We need the plate that closes the bottom of a robot arm's cast base and lets the arm be lifted off its table mount and put back in the same place. Take the arm's vertical axis as zero, with x toward the tail. The base's rim reaches x = -71 to 154 mm and 72 mm to each side, with M5 threads, 10 mm deep, at (-43, ±44), (52, ±57) and (126, ±27).

The mount below is flat. It has M8 threads at (-62, ±64) and (110, ±64), and two 6 mm dowels standing 5 mm high at (-40, 0) and (110, 0). The worst tipping moment is 145 N m, in any direction. It is used indoors, taken down weekly by hire crews, and 100 are needed a year.

A flat plate does this, so it is laser-cut from 8 mm 6061-T6, and the accurate holes and countersinks are milled. At the front, the tail and the widest point it stands 4 to 7 mm proud of the base's rim, and its tail tapers with the casting.

The six M5 screws come from below with countersunk heads, so the underside lies flat on the mount. An M5 x 16 then has 8 mm left for the base's thread. The four M8 holes are 9 mm wide and lie outside the rim, where a key reaches them from above. Tipped sideways over its edge, the plate loads the two far bolts with 145 / (2 x 0.142) = 510 N each, which is little for M8.

The dowels do the placing. One hole is round, 6.02 mm, and the other is a slot 1 mm longer that points at the first. The plate drops on without jamming if the 150 mm spacing is slightly off. The front corners are rounded at 14 mm about their bolts.

CAD program (FreeCAD, mm):

```python
"""Foot plate."""

import FreeCAD as App
import Part
from FreeCAD import Vector

METRIC = {2: dict(pitch=0.4, core=1.6, clear=2.4, head=3.8), 3: dict(pitch=0.5, core=2.5, clear=3.4, head=5.5), 4: dict(pitch=0.7, core=3.3, clear=4.5, head=7),
          5: dict(pitch=0.8, core=4.2, clear=5.5, head=8.5), 6: dict(pitch=1, core=5, clear=6.6, head=10), 8: dict(pitch=1.25, core=6.8, clear=9, head=13)}
SUNK = {3: 6.72, 4: 8.96, 5: 11.2, 8: 17.92}  # ISO 10642 heads
DOWEL_SLIP = 0.02
DOWEL_RUN = 1  # a slot is so much longer than its dowel is thick
FOOT_T = 8
FOOT_SCREWS = {1: [(-57, 52), (57, 52), (-27, 126), (27, 126)], -1: [(-44, -43), (44, -43)]}  # rear and front half
FOOT_PLATE = dict(x=(-76, 158), y=78, round=14, bolts=[(-62, -64), (-62, 64), (110, -64), (110, 64)], dowels=[(-40, 0), (110, 0)], dowel=(6, 20))  # the second dowel stands in a slot


def pin(d, low, high):
    return Part.makeCylinder(d / 2, high - low, Vector(0, 0, low))


def turned(points):
    """A solid of revolution about z from (radius, z) points."""
    outline = Part.makePolygon([Vector(r, 0, z) for r, z in points + points[:1]])
    return Part.Face(outline).revolve(Vector(0, 0, 0), Vector(0, 0, 1), 360)


def on(tool, points):
    """Copies of the tool, one at each point."""
    return [tool.translated(Vector(x, y, 0)) for x, y in points]


def slot(run, d, height):
    """An upright slot along x, centred on the origin."""
    x, r = run / 2, d / 2
    outline = Part.Wire([
        Part.LineSegment(Vector(-x, -r, 0), Vector(x, -r, 0)).toShape(),
        Part.Arc(Vector(x, -r, 0), Vector(x + r, 0, 0), Vector(x, r, 0)).toShape(),
        Part.LineSegment(Vector(x, r, 0), Vector(-x, r, 0)).toShape(),
        Part.Arc(Vector(-x, r, 0), Vector(-x - r, 0, 0), Vector(-x, -r, 0)).toShape(),
    ])
    return Part.Face(outline).extrude(Vector(0, 0, height))


def countersunk(size, deep):
    """The hole for an ISO 10642 screw, from z = 0 down."""
    r, clear = SUNK[size] / 2, METRIC[size]["clear"] / 2
    return turned([(0, 0), (r, 0), (clear, clear - r), (clear, -deep), (0, -deep)])


FOOT_HOLES = [(z, x) for x, z in FOOT_SCREWS[1] + FOOT_SCREWS[-1]]


def foot_plate_corners():
    (x0, x1), y = FOOT_PLATE["x"], FOOT_PLATE["y"]
    return [(x0, y), (x1 - 30, y), (x1, 22), (x1, -22), (x1 - 30, -y), (x0, -y)]


corners = [Vector(x, y, 0) for x, y in reversed(foot_plate_corners())]
plate = Part.Face(Part.makePolygon(corners + corners[:1])).extrude(Vector(0, 0, FOOT_T))
upright = [e for e in plate.Edges if abs(e.Vertexes[0].Z - e.Vertexes[-1].Z) > FOOT_T / 2]
plate = plate.makeFillet(FOOT_PLATE["round"], upright)

dowel_d = FOOT_PLATE["dowel"][0] + DOWEL_SLIP
screw_hole = countersunk(5, FOOT_T).rotated(Vector(0, 0, 0), Vector(1, 0, 0), 180)  # heads sit in the underside

holes = on(pin(METRIC[8]["clear"], 0, FOOT_T), FOOT_PLATE["bolts"])
holes += on(screw_hole, FOOT_HOLES)
holes += on(pin(dowel_d, 0, FOOT_T), FOOT_PLATE["dowels"][:1])
holes += on(slot(DOWEL_RUN, dowel_d, FOOT_T), FOOT_PLATE["dowels"][1:])

result = plate.cut(holes).removeSplitter()
Part.show(result)
```
